A vertical axis has its ball nut held still in a bar, while the head's body slides past. A pair of these parts, one on each side, ties the bar to a bracket behind. Measure y rearward from the screw's axis, z from the axis's mid height.

- Bracket: M3 threads at (y, z) = (29, 21) and (29, −5), in a flat seat 24 mm from the screw's axis.
- Nut bar: its end is flush with that seat; M3 threads at (−7, −5) and (4, −5).
- The sliding body's side is 3 mm inside the seat plane. Outward, there is 7 mm, screw heads included.
- On one side, switches leave free only z −16 to 31.
- Load on each part: 15 N in normal work; 500 N vertically at y 0 if the axis jams at the motor's peak.
- Indoors, near adhesive. The machine takes four, so 100 a year.

All the force lies in one plane, so a flat plate is enough: 4 mm 6061, laser cut, tumbled and anodised black. The same piece fits either side. With button heads it stays inside the 7 mm of room.

The plate is 43 mm high at the bracket and 16 mm at its front end, with a curved edge of 38 mm radius between. This follows the moment, which grows toward the bracket. The curve is hollow, so the stress is highest about 14 mm behind the screw's axis, where the plate is 26.5 mm high. When the axis jams, 500 N x 14 mm over a section 4 x 26.5 mm gives about 15 MPa, which is still little for 6061-T6.

The screws are the weaker link. The bracket's pair is 26 mm apart, so 500 x 29 / 26 = 560 N acts across each, plus half the direct load. That is more than the friction under an M3 head. After such a jam the plate may shift by the play in its 3.4 mm holes. Over 26 mm, 0.4 mm of play lets it turn by almost 1°, which strains the ball nut on its screw. The two plates also carry the head's weight, so the power must be off and the head propped from below, clear of its nozzle, before they are touched. Then the screws of both plates must be loosened, the nut left to align itself on its screw, and the plates tightened again before the prop is taken away; then the axis must be referenced again. At 15 N nothing moves.

The part in FreeCAD (millimetres):

```python
"""Gusset."""

import math

import FreeCAD as App
import Part
from FreeCAD import Vector

RIGHT = Vector(1, 0, 0)
CLEARANCE = {2: 2.4, 3: 3.4, 4: 4.5, 5: 5.5, 6: 6.6, 8: 9}
GUSSET_T = 4
GUSSET_BOLTS = [(29, 21), (29, -5)]
BAR_BOLTS = [(-7, -5), (4, -5)]
BAR_Z = (-12, 2)
ARC_R = 38


def at_x(x, spots):
    return [Vector(x, y, z) for y, z in spots]


def hollow_arc(start, end, radius):
    """The short arc in a plane across x, bulging to the right of the way from start to end."""
    chord = end - start
    sagitta = radius - math.sqrt(radius**2 - (chord.Length / 2) ** 2)
    side = chord.cross(RIGHT).normalize()
    middle = (start + end) * 0.5 + side * sagitta
    return Part.Arc(start, middle, end).toShape()


corners = at_x(
    -GUSSET_T / 2,
    [(24, 29), (37, 29), (37, -14), (-14, -14), (-14, BAR_Z[1]), (-8, BAR_Z[1])],
)
outline = Part.makePolygon(corners).Edges + [hollow_arc(corners[-1], corners[0], ARC_R)]
gusset = Part.Face(Part.Wire(outline)).extrude(RIGHT * GUSSET_T)

holes = [
    Part.makeCylinder(CLEARANCE[3] / 2, GUSSET_T, spot, RIGHT)
    for spot in at_x(-GUSSET_T / 2, GUSSET_BOLTS + BAR_BOLTS)
]
gusset = gusset.cut(holes)

result = gusset
Part.show(result)
```
